A folded switchgear box, open underneath, stands on a robot's deck and partly covers a large hole in it. Live 48 V parts are inside, so the box needs a bottom.

Datum: the box's middle, −y to the front. The box is 150 × 220 mm, with a foot 22 mm wide along each of its long sides. Four M6 screws go through the feet into the deck at x = ±86 mm, y = 82.5 and −27.5 mm. The deck's hole is 150 mm across, centred at (0, −70). Five cables leave downward through it, in a grommet made for a 50 mm hole in 2 mm sheet.

The box must still lift off for service with only those four screws. White paint, dry halls, two a year.

The simplest bottom is a loose plate that the box itself clamps. I make it as large as the box with its feet, 194 × 220 mm. It then lies under both feet, and the same four M6 screws hold box and floor through 6.6 mm holes. No screws are added.

It is DC01 steel, 2 mm thick, because the grommet snaps into that thickness. Under the feet it is clamped flat on the deck; between them it carries only the cables, and rests on the deck round the hole.

The cable hole is 50 mm and sits at (0, −45). Its edge stays at least 25 mm inside the deck's hole, so the cables drop through without touching the deck's edge.

At two a year it is cut by laser and painted, with no bends. The grommet grips the cables, and they run on to units on the box or out through its walls, with little slack inside. Three of them end inside it, at the converter and the charge socket, where no hand reaches until the box is up. So as drawn the box does not lift off. Each of the five cables must get 200 mm more length inside, looped on the floor; raising the box by 150 mm takes up 150 mm of it at most.

For service the charger is then unplugged and the 48 V service plug is drawn. The cables that come to the box's top and front from outside are undone; the packs' plus lead is still live, so its end is capped at once. With the four screws out, the box is set on 150 mm blocks, and the cables still held in it are undone and drawn out from below. The floor then stays behind with its grommet and cables.

The part in OpenSCAD (millimetres):

```openscad
// Power box floor. Shuts the power box over the deck's hole; z = 0 lies on the deck.

$fn = 96;

CLEARANCE_M6 = 6.6;
SHEET = 2;
BEND_R = 2;
POWER_BOX = [150, 220, 100];
POWER_BOX_FOOT = 22;
FLOOR_ENTRY = [0, -45];
FLOOR_ENTRY_HOLE = 50;

function corners(width, depth, at = [0, 0]) =
    [for (c = [[1, 1], [-1, 1], [-1, -1], [1, -1]]) at + [c[0] * width / 2, c[1] * depth / 2]];

POWER_BOX_HOLES = corners(POWER_BOX[0] + POWER_BOX_FOOT, POWER_BOX[1] / 2, [0, POWER_BOX[1] / 8]);

module rounded_rectangle(width, depth, r) {
    offset(r = r)
        square([width - 2 * r, depth - 2 * r], center = true);
}

module power_floor_outline() {
    difference() {
        rounded_rectangle(POWER_BOX[0] + 2 * POWER_BOX_FOOT, POWER_BOX[1], BEND_R);
        translate(FLOOR_ENTRY)
            circle(d = FLOOR_ENTRY_HOLE);
        for (at = POWER_BOX_HOLES)
            translate(at)
                circle(d = CLEARANCE_M6);
    }
}

linear_extrude(height = SHEET)
    power_floor_outline();
```
